On the vertical axis of an outdoor sun tracker, two 6008 ball bearings (40 x 68 x 15 mm) stand with 45 mm between them. This piece keeps their inner rings apart while a nut clamps the stack on a turning 40 mm shaft with about 4 kN; the rings' shoulders are about 49 mm across. Around it, between the outer rings, stands a 6061 aluminium spacer of 61 mm bore and 45 mm length. Together the two lengths must leave 200 N on the balls, from -5 to 35 °C. Bearings and spacers go into the housing first, and the shaft, with a 0.8 mm chamfer on its shoulder, is then pushed through where nobody can see. We need 30 a year.

The preload depends on the sleeve staying shorter than the outer spacer by the same small amount, so the sleeve is made of the outer spacer's metal. A steel one would drift by about 12 millionths per degree × 45 mm × 40 degrees = 0.02 mm, enough to upset 200 N.

It is turned from tube, 40.1 mm in the bore and 47 outside, which keeps it inside the 49 mm shoulders. Within the chamfers the end faces have about 325 mm², so 4 kN presses them with 12 MPa. The last face is cut to suit its own pair of bearings.

Before the shaft arrives, nothing holds the sleeve in the middle. A rib 60 mm across and 4 wide at half length does so: it leaves 0.5 mm all round in the spacer. The 0.8 mm chamfers in the bore and on the shaft take up that offset.

CAD program (build123d, mm):

```python
"""Azimuth sleeve."""

from build123d import *

AZ_BEARING = (40, 68, 15)
AZ_SEATS = (19, 79)


def outline(corners, plane=Plane.XY):
    """A sketch through corners (u, v) or (u, v, radius)."""
    points = [c[:2] for c in corners]
    if sum(a[0] * b[1] - a[1] * b[0] for a, b in zip(points, points[1:] + points[:1])) < 0:
        points.reverse()
    with BuildSketch(plane) as sketch:
        Polygon(*points, align=None)
        for u, v, r in (c for c in corners if len(c) == 3):
            fillet(sketch.vertices().sort_by_distance((u, v, 0))[0], r)
    return sketch.sketch


def contour(profile):
    """(radius, z) points of a turned section that is given as (diameter, z) or (diameter, z, chamfer)."""
    corners, points = [Vector(p[0] / 2, p[1]) for p in profile], []
    for k, p in enumerate(profile):
        here, beside = corners[k], (corners[k - 1], corners[(k + 1) % len(profile)])
        points += [here + (other - here).normalized() * p[2] for other in beside] if len(p) == 3 else [here]
    return [(p.X, p.Y) for p in points]


def half_section(profile):
    return outline(contour(profile), Plane.XZ)


def bush(bore, d, length, edge=0.3):
    return [(bore, 0, edge), (d, 0, edge), (d, length, edge), (bore, length, edge)]


AZ_SPACER = bush(61, AZ_BEARING[1] - 0.1, AZ_SEATS[1] - AZ_SEATS[0] - AZ_BEARING[2])


def inner_sleeve(bore, d, spacer):
    """Stands between the inner rings; its rib centres it in the outer spacer until the shaft is in."""
    rib, length = spacer[0][0] - 1, spacer[-1][1]
    return [(bore, 0, 0.8), (d, 0, 0.3), (d, length / 2 - 2), (rib, length / 2 - 2, 0.5), (rib, length / 2 + 2, 0.5), (d, length / 2 + 2), (d, length, 0.3), (bore, length, 0.8)]


AZ_SLEEVE = inner_sleeve(AZ_BEARING[0] + 0.1, 47, AZ_SPACER)
profile = AZ_SLEEVE

with BuildPart() as piece:
    revolve(half_section(profile), Axis.Z)

result = piece.part
```
